- Holds the middle of a drone's upper hub plate at its height, so that the plate can't bow when the arms squeeze it.
- Stands on the power board's top face (datum). The upper plate's underside is 37.4 mm above it.
- An M3 screw comes up through the board and reaches 6.4 mm above the datum. Another comes down through the plate and reaches 6 mm below its underside.
- Two positions, 49 mm either side of the hub's centre. The nearest connector begins 16.7 mm from the post's axis.
- Six arms push about 200 N each into the plate's edge. Allow a tenth of one push, 20 N, along the post either way.
- Dry, under a cover; vibration from the rotors.
- 120 a year.

The length is the one size that matters: 37.4 mm between two square faces. I turn the post from 6.35 mm 6061 bar and leave the bar's own surface as the outside, so the lathe only faces, chamfers, drills and taps. That diameter leaves over 1.6 mm of metal round an M3 thread and stays far from the connector.

Each end has a thread 8 mm deep, so neither screw, at 6.4 and 6 mm, can bottom before it clamps. The core drill goes 1.5 mm further to give the tap room, and 18.4 mm between the two holes stays solid. At 20 N the stress is negligible; stiffness and squareness are what the plate needs. A 0.3 mm chamfer at both ends keeps burrs from lifting the post off the board.

The part in CadQuery (millimetres):

```python
"""Board post. Thrust squeezes the upper plate from six sides; two posts hold its middle against buckling."""

import cadquery as cq

M3 = 3
M3_TAP = 2.5
EDGE_BREAK = 0.3
PLATE_GAP = 44
SPACER_D = 6.35
SPACER_THREAD = 8
BOARD_T = 1.6
BOARD_UP = 5


def tapped(body, end, depth):
    """A blind M3 thread, its core drilled three pitches deeper."""
    body = body.faces(end).workplane().hole(M3, depth)
    return body.faces(end).workplane().hole(M3_TAP, depth + 1.5)


length = PLATE_GAP - BOARD_UP - BOARD_T

piece = (
    cq.Workplane("XY")
    .circle(SPACER_D / 2)
    .extrude(length)
    .edges("%CIRCLE")
    .chamfer(EDGE_BREAK)
)
piece = tapped(piece, "<Z", SPACER_THREAD)
piece = tapped(piece, ">Z", SPACER_THREAD)

result = piece
```
